Drives a diamond core bit and feeds water into it. Heights in mm from the lower face of the main bearing, up positive.
- Main bearing 30 x 55 x 13, at 0 to 13; takes the thrust.
- Grease seal for a 30 mm shaft, at 17 to 24.
- Gear: 22 mm bore, 22 wide, from 51; key 6 x 6 x 20.
- Top bearing 10 x 26 x 8, from 110.5.
- Water ring, down to -42: seals for a 35 mm shaft at -14 to -7 and -39 to -32; water arrives at -23.
- Bit: female 1 1/4 inch-7 UNC, 41 deep, seating on the spindle's end face round a 16 mm water hole.
- The user holds the spindle with a spanner to free the bit.
- Loads: 1,500 N upwards, 39 N m.
- 750 rpm, gritty water.
- 3,000 a year.

Bearings, seals and thread set most diameters, so I order them to shrink upwards from the 35 mm seal track. Bearing, gear and top bearing then all slide on from above. The step from 35 to 30 mm carries the thrust into the main bearing, and a circlip groove above stops the spindle dropping out.

The material is 42CrMo4. Torsion in the 22 mm gear seat is 16 x 39,000 / (π x 22³) = 19 MPa before the keyway's notch. The seal tracks are hardened, ground and chromed, because grit under a lip wears soft steel.

A 10 mm bore runs from the tip to just above the water inlet, where a 6 mm cross hole meets it. The hole's mouth is countersunk to spare the seal's lip during assembly.

Two flats, 30 mm across, lie in the open below the water ring. A relief ends the thread. The whole spindle is 252.5 mm long.

The model, in FreeCAD:

```python
"""Spindle, tip down; z = 0 lies 110 mm above the lower face of the main bearing."""

import FreeCAD as App
import Part
from FreeCAD import Vector

CASE_BOTTOM = -86
NECK_BOTTOM = -112
GASKET = 0.5
MAIN_BEARING_Z = -110
WATER_Z = -21
PORT_D = 6
THREAD = 31.75
SPINDLE_TIP, SPINDLE_THREAD, COLLAR_Z, FLATS, FLATS_TOP, WATER_BORE = -244, -205, -179, 30, -154, 10
OUTPUT_Z = -59
OUTPUT_W = 22
OUTPUT_BORE = 22
GEAR_KEY = 6
GEAR_KEY_LENGTH = 20
SPINDLE_NOSE = [(26, SPINDLE_TIP), (THREAD, SPINDLE_TIP + 3), (THREAD, COLLAR_Z), (39, COLLAR_Z), (39, COLLAR_Z + 3)]
SPINDLE_RELIEF = (26, SPINDLE_THREAD, 7)
SPINDLE_TAIL = [(35, COLLAR_Z + 3), (35, MAIN_BEARING_Z - 2), (33.8, MAIN_BEARING_Z), (30.01, MAIN_BEARING_Z), (30.01, CASE_BOTTOM + 2), (27, CASE_BOTTOM + 7), (27, OUTPUT_Z), (21.98, OUTPUT_Z),
                (21.98, OUTPUT_Z + OUTPUT_W + 3), (17, OUTPUT_Z + OUTPUT_W + 3), (17, GASKET - 0.8), (13, GASKET - 0.8), (13, GASKET), (10.01, GASKET), (10.01, 8), (9, 8.5)]
MAIN_GROOVE, SPINDLE_GROOVE = (28.6, MAIN_BEARING_Z + 13, 1.6), (21, OUTPUT_Z + OUTPUT_W + 0.15, 1.3)


def groove(d, z, width):
    base = Vector(0, 0, z)
    return Part.makeCylinder(d / 2 + 10, width, base).cut(Part.makeCylinder(d / 2, width, base))


def turned(outline):
    points = [(0, outline[0][1]), *[(d / 2, z) for d, z in outline], (0, outline[-1][1])]
    profile = Part.makePolygon([Vector(x, 0, z) for x, z in points + points[:1]])
    return Part.Face(profile).revolve(Vector(0, 0, 0), Vector(0, 0, 1), 360)


def make_gear_key():
    x = OUTPUT_BORE / 2 - 3.5
    z = OUTPUT_Z + OUTPUT_W / 2
    r = GEAR_KEY / 2
    h = GEAR_KEY_LENGTH / 2
    a = Vector(x, -r, z - h + r)
    b = Vector(x, r, z - h + r)
    c = Vector(x, r, z + h - r)
    d = Vector(x, -r, z + h - r)
    slot = Part.Wire([
        Part.Arc(a, Vector(x, 0, z - h), b).toShape(),
        Part.LineSegment(b, c).toShape(),
        Part.Arc(c, Vector(x, 0, z + h), d).toShape(),
        Part.LineSegment(d, a).toShape(),
    ])
    return Part.Face(slot).extrude(Vector(GEAR_KEY, 0, 0))


flats = [
    Part.makeBox(10, 40, FLATS_TOP - COLLAR_Z - 3, Vector(x, -20, COLLAR_Z + 3))
    for x in (FLATS / 2, -FLATS / 2 - 10)
]
water_bore = Part.makeCylinder(
    WATER_BORE / 2, NECK_BOTTOM + WATER_Z + 4 - SPINDLE_TIP, Vector(0, 0, SPINDLE_TIP)
)
port = Part.makeCylinder(PORT_D / 2, 20, Vector(0, 0, NECK_BOTTOM + WATER_Z), Vector(1, 0, 0))
countersink = Part.makeCone(4, 2.5, 1.5, Vector(17.5, 0, NECK_BOTTOM + WATER_Z), Vector(-1, 0, 0))

result = turned(SPINDLE_NOSE + SPINDLE_TAIL)
for tool in [
    groove(*SPINDLE_RELIEF),
    groove(*MAIN_GROOVE),  # DIN 471 30
    groove(*SPINDLE_GROOVE),  # DIN 471 22
    *flats,
    water_bore,
    port,
    countersink,  # countersunk, to spare the seal's lip
    make_gear_key(),
]:
    result = result.cut(tool)
result = result.removeSplitter()
Part.show(result)
```
